Eight of these hold the roof of a small quadcopter above its main plate; 24,000 are needed a year.
- The facing plates are 20 mm apart, with 2.2 mm holes for the screws.
- An M2 screw enters from each end by 4.5 mm and is tightened to about 600 N.
- A crash can press 200 N down on one post.
- On two of the eight, a soft plastic sleeve with a 3.4 mm bore slides on by hand and must grip.
- Beside another, a USB plug passes 1.95 mm from the post's axis and must not touch.
- Outdoor use in dry weather. Every gram counts.

The sleeve and the USB plug bracket the diameter: more than 3.4 mm to grip, less than 3.9 mm to let the plug by. I choose 3.5 mm.

6061-T6 bar turns cleanly and is light. The ends carry a 0.2 mm chamfer, so the sleeve starts easily, and the face left to bear on the plate is π × (1.55² - 1.1²) = 3.7 mm². Screw and crash together press 800 N on it, or about 215 MPa, against a yield of 276.

Each end is drilled 7 mm deep and tapped M2 for 5.5 mm. That gives the screw 1 mm of thread to spare and the tap room for chips. The middle 6 mm stays solid. Both ends are alike, so a post can't be fitted upside down.

The model, in FreeCAD:

```python
"""Post."""

import FreeCAD as App
import Part
from FreeCAD import Vector

POST_D, POST_L, POST_THREAD, POST_DRILL = 3.5, 20, 5.5, 7
M2 = 2
M2_CORE = 1.6
length = POST_L

post = Part.makeCylinder(POST_D / 2, length)
post = post.makeChamfer(0.2, [e for e in post.Edges if isinstance(e.Curve, Part.Circle)])
for base, direction in (
    (Vector(0, 0, length), Vector(0, 0, -1)),
    (Vector(0, 0, 0), Vector(0, 0, 1)),
):
    post = post.cut(Part.makeCylinder(M2 / 2, POST_THREAD, base, direction))
    post = post.cut(Part.makeCylinder(M2_CORE / 2, POST_DRILL, base, direction))

result = post
Part.show(result)
```
